A printed barrel in a finger linkage has to turn freely between two flat links, while the screws that hold those links stay fully tight. This part runs through the barrel and carries the links. Datum: its middle, on the pivot axis.

- Barrel: 21.8 mm long, centred, with a drilled bore of 6.6 mm.
- Links: 2.2 mm thick, inner faces 11.7 mm each side of the datum, eyes 5.5 mm. They must stay that far apart, for felt washers beside the barrel.
- An M4 × 6 button-head screw at each end, tightened to 0.5 N m.
- Motion: slow swinging by hand, dry.
- Load: 120 N across the axis at the joint's end stop, half at each link.
- Light weight counts, as it hangs on a finger.
- 200 a year.

The screws must clamp metal and not the joint, so the pin sets every length itself. Its body is 23.4 mm long and its shoulders hold the links apart. A 5.3 mm spigot 2.2 mm long carries each link, and the screw seats on the spigot's end.

6061-T6 is light and turns well. Bar of 6.35 mm keeps its bright surface and runs with 0.25 mm of play. The middle is relieved to 5 mm, so the pin bears on about 3 mm at each end of the barrel, where it resists tilting best.

It is drilled 3.3 mm through and tapped M4 to 7.5 mm at both ends, deeper than the 6 mm screw. That leaves a wall of 0.65 mm in the spigots. At 0.5 N m the screw pulls about 0.5 / (0.2 × 0.004) = 625 N, or 66 MPa on 9.5 mm². The 60 N on each link adds 60 × 1.1 / 9.9 = 7 MPa of bending. The torque should not be raised.

CAD program (FreeCAD, mm):

```python
"""Hinge pin. The flat links sit on its two spigots, and the screws seat on their ends."""

import FreeCAD as App
import Part
from FreeCAD import Vector

M4 = (4, 7.6, 2.2, 2.5)
m4_core = 3.3
bush_d = 5.3
pin_d = 6.35
pin_thread = 7.5
waist_d, waist_l, waist_ramp = 5, 12, 1.5  # the hinge pin is relieved, and bears at the ends of its barrel
felt_gap = 0.8
turned_edge = 0.2
barrel_l = 21.8
flat_t = 2.2
flat_gap = barrel_l + 2 * felt_gap
pin_l = flat_gap + 2 * flat_t
length = pin_l
body_l = flat_gap
relieved_l = waist_l

half = [
    (waist_d / 2, relieved_l / 2),
    (pin_d / 2, relieved_l / 2 + waist_ramp),
    (pin_d / 2, body_l / 2),
    (bush_d / 2, body_l / 2),
    (bush_d / 2, length / 2 - turned_edge),
    (bush_d / 2 - turned_edge, length / 2),
    (M4[0] / 2, length / 2),
    (M4[0] / 2, length / 2 - pin_thread),
    (m4_core / 2, length / 2 - pin_thread),
]
outline = half + [(r, -z) for r, z in reversed(half)]
points = [Vector(r, 0, z) for r, z in outline]
profile = Part.Face(Part.makePolygon(points + points[:1]))
pin = profile.revolve(Vector(0, 0, 0), Vector(0, 0, 1), 360)

result = pin
Part.show(result)
```
